A toy robot should look as if it stands on tracks, but small hidden wheels carry and drive it. Design the left track as a fixed cover, 100,000 a year.

Datum: u front to back, v up from the floor, w outward from the robot's middle.
- It mounts on the base's flat side at w = 15.2 with two 2.2 mm screws, driven from outside at (−30, 17) and (4.5, 39). The base's 4.2 mm bosses stand out 0.9 mm there.
- A 27 mm wheel turns at (9, 13.5) and a 16 mm wheel at (−22, 8), both between w = 16.2 and 23.2.
- A lug on the base, 3.6 mm thick at u = 0, reaches w = 18 above v = 48.
- Three trim discs press in from outside at (−30, 17), (8, 17) and (4.5, 39), on pegs 5 mm long, 4.8 mm thick, with crush ribs that measure 5.2 mm across. They hide the screws.
- The hanging arms pass at w = 39.6.
- It must not touch the floor, and must survive drops.

Nothing here has to move, so belt, ribs and side plate are one hollow ABS moulding with 1.5 mm walls. Its edge ends at w = 38.5, 1.1 mm clear of the arms. A small stud low on the side plate, below the hands, reaches 39.0.

The belt's outline runs round the three disc centres and passes 2.6 mm above the floor. Its 32 ribs reach up to 1.35 mm past that line, so at least 1.2 mm stays free underneath. They reach furthest next to the base and taper outward, so they leave the cavity without a side action.

Slots under the track, open toward the base, clear both wheels out to w = 24.2. A notch at the top clears the lug.

Each screw sits at the bottom of a deep well, and a recess there fits over the base's boss to locate the track. The wells' mouths are 5.1 mm, so the ribs of the discs' pegs bite by 0.05 mm a side and the pegs plug them. The third disc, which has no screw behind it, gets a blind socket. Shallow dishes let the discs sit in the plate.

The part in build123d (millimetres):

```python
"""Left track."""

import functools
import math
from build123d import *

DRAFT = 0.6
GAP = 0.1  # between the base's side and the track's edge
CLEAR = 2.4
BOSS = 4.2
WELL_OUT, WELL_FLOOR, SPIGOT = 7.2, 1.6, 0.8
PLAY = 0.2
LUG, LUG_HALF, LUG_TOP = 1.8, 18, 59.5  # the base's lug: half its thickness and width, and its top
HUBS = [(-30, 17, 14.4), (8, 17, 14.4), (4.5, 39, 11.8)]
TRACK_SCREWS = [HUBS[0][:2], HUBS[2][:2]]  # under two of the wheel faces
BASE_HALF, TRACK_OUT, PLATE_FACE, DISH_FLOOR, TRACK_WALL = 15.2, 38.5, 37.3, 33.9, 1.5
RIBS, RIB_HEIGHT, RIB_WIDTH = 32, 1.1, 2.6
BIG_FACE, SMALL_FACE, FACE_PEG = 12.8, 9.2, 5
FACE_RADII = [BIG_FACE, BIG_FACE, SMALL_FACE]
TRACK_SEAT = BASE_HALF + GAP + SPIGOT + WELL_FLOOR
AXLE_AT = (9, 13.5)
IDLER_AT = (-22, 8)
WHEEL_W = 16.2
WHEEL_WIDTH = 7
Z = Vector(0, 0, 1)


def slope(degrees):
    return math.tan(math.radians(degrees))


def post(at, way, d, length, draft=DRAFT):
    """A boss or a cored hole: d across where it starts, and wider by the draft along its way."""
    plane = Plane(Vector(at), z_dir=way)
    return Solid.make_cone(d / 2, d / 2 + length * slope(draft), length, plane) if draft else Solid.make_cylinder(d / 2, length, plane)


def drafted(outline, plane, start, end, grow=0, draft=DRAFT):
    """A prism over outline(grow) from start to end above the plane, wider by the draft toward the end."""
    return Solid.make_loft([plane.offset(start) * outline(grow), plane.offset(end) * outline(grow + abs(end - start) * slope(draft))], ruled=True)


def oblong(u0, u1, v0, v1):
    return lambda g: Wire.make_polygon([(u0 - g, v0 - g), (u1 + g, v0 - g), (u1 + g, v1 + g), (u0 - g, v1 + g)])


def belt_line(circles, grow=0):
    """The outline that a belt takes round circles (u, v, radius), listed anticlockwise."""
    ways = [math.atan2(b[1] - a[1], b[0] - a[0]) - math.acos((a[2] - b[2]) / math.dist(a[:2], b[:2])) for a, b in zip(circles, circles[1:] + circles[:1])]
    rim = lambda c, a: Vector(c[0] + (c[2] + grow) * math.cos(a), c[1] + (c[2] + grow) * math.sin(a))
    edges = []
    for k, circle in enumerate(circles):
        start, turn = ways[k - 1], (ways[k] - ways[k - 1]) % math.tau
        edges.append(Edge.make_three_point_arc(*(rim(circle, start + turn * t) for t in (0, 0.5, 1))))
        edges.append(Edge.make_line(rim(circle, ways[k]), rim(circles[(k + 1) % len(circles)], ways[k])))
    return Wire(edges)


def belt(circles):
    return lambda grow: belt_line(circles, grow)


def turned(*points):
    """A body of revolution about z, from (r, z) points. A point with a third number is the middle of an arc."""
    with BuildPart() as body:
        with BuildSketch(Plane.XZ):
            with BuildLine():
                for k, point in enumerate(points):
                    if len(point) == 3:
                        ThreePointArc(points[k - 1], point[:2], points[(k + 1) % len(points)])
                    elif len(points[k - 1]) == 2:
                        Line(points[k - 1], point)
            make_face()
        revolve(axis=Axis.Z)
    return body.part


def dishes(grow=0):
    """The hollows in a track's side plate, in which the wheel faces lie."""
    return [Pos(u, v) * turned((0, DISH_FLOOR - grow), (r - 3.5 + 0.6 * grow, DISH_FLOOR - grow), (r - 1.5 + 0.6 * grow, PLATE_FACE - grow), (r - 1.5 + 0.6 * grow, PLATE_FACE + 0.5), (0, PLATE_FACE + 0.5))
            for (u, v, _), r in zip(HUBS, FACE_RADII)]


def track_room(inset):
    return drafted(belt(HUBS), Plane.XY, PLATE_FACE - inset, BASE_HALF - 1, -inset).cut(*dishes(inset))


def wheel_notches():
    top = WHEEL_W + WHEEL_WIDTH + 1
    return [drafted(oblong(AXLE_AT[0] - 11.2, 30, -5, AXLE_AT[1] + 8.5), Plane.XY, top, BASE_HALF - 1), drafted(oblong(IDLER_AT[0] - 8.2, IDLER_AT[0] + 8.2, -5, 6), Plane.XY, top, BASE_HALF - 1)]


def lug_notch():
    return drafted(oblong(-LUG, LUG, 45, LUG_TOP), Plane.XY, LUG_HALF + 0.3, BASE_HALF - 1, PLAY)


def track_wells(grow=0):
    """Two screw wells and a blind socket; the wheel faces' pegs plug them."""
    floors = [TRACK_SEAT, DISH_FLOOR - FACE_PEG - 0.5, TRACK_SEAT]
    return [post((u, v, floor - grow), Z, FACE_PEG + 0.1 + 2 * grow - 2 * (DISH_FLOOR - floor) * slope(DRAFT), DISH_FLOOR - floor + 0.5 + grow) for (u, v, _), floor in zip(HUBS, floors)]


@functools.cache
def make_left_track():
    """A rigid dummy: belt, ribs and side plate in one, with the floor wheels' slots under it."""
    inner = BASE_HALF + GAP
    line, ribs = belt_line(HUBS), []
    for k in range(RIBS):
        at, along = line @ ((k + 0.35) / RIBS), line % ((k + 0.35) / RIBS)
        rib = lambda w, high, wide: Plane(at + Z * w, x_dir=-along, z_dir=Z) * Wire([Edge.make_three_point_arc((wide / 2, -0.3), (0, high), (-wide / 2, -0.3)), Edge.make_line((-wide / 2, -0.3), (wide / 2, -0.3))])
        ribs.append(Solid.make_loft([rib(inner, RIB_HEIGHT + 0.25, RIB_WIDTH + 0.8), rib(TRACK_OUT - 0.6, RIB_HEIGHT, RIB_WIDTH + 0.3), rib(TRACK_OUT, RIB_HEIGHT - 0.5, RIB_WIDTH - 0.3)], ruled=True))
    panel_u = (HUBS[0][0] + HUBS[1][0]) / 2
    with BuildPart() as track:
        add(drafted(belt(HUBS), Plane.XY, TRACK_OUT, inner))
        add(ribs)
        add([track_room(TRACK_WALL), drafted(belt(HUBS), Plane.XY, PLATE_FACE, TRACK_OUT + 1, -TRACK_WALL), *dishes(), *wheel_notches(), lug_notch()], mode=Mode.SUBTRACT)
        with BuildSketch(Plane.XY.offset(PLATE_FACE)):
            with Locations((panel_u, HUBS[0][1])):
                RectangleRounded(9, 20.5, 1.8)
        extrude(amount=1, taper=15)
        with Locations((panel_u, 13.2, PLATE_FACE - 0.1)):
            Sphere(1.8, arc_size1=0, align=(Align.CENTER, Align.CENTER, Align.MIN))
        add([post((u, v, inner), Z, WELL_OUT, DISH_FLOOR - inner - 0.5) for u, v in TRACK_SCREWS])
        add(post((*HUBS[1][:2], DISH_FLOOR - FACE_PEG - 1.8), Z, WELL_OUT + 0.3, FACE_PEG + 1.3))
        add(track_wells(), mode=Mode.SUBTRACT)
        add([post((u, v, inner), Z, d, depth, 0) for u, v in TRACK_SCREWS for d, depth in ((BOSS + PLAY, SPIGOT), (CLEAR, 4))], mode=Mode.SUBTRACT)
    return track.part


result = make_left_track()
```
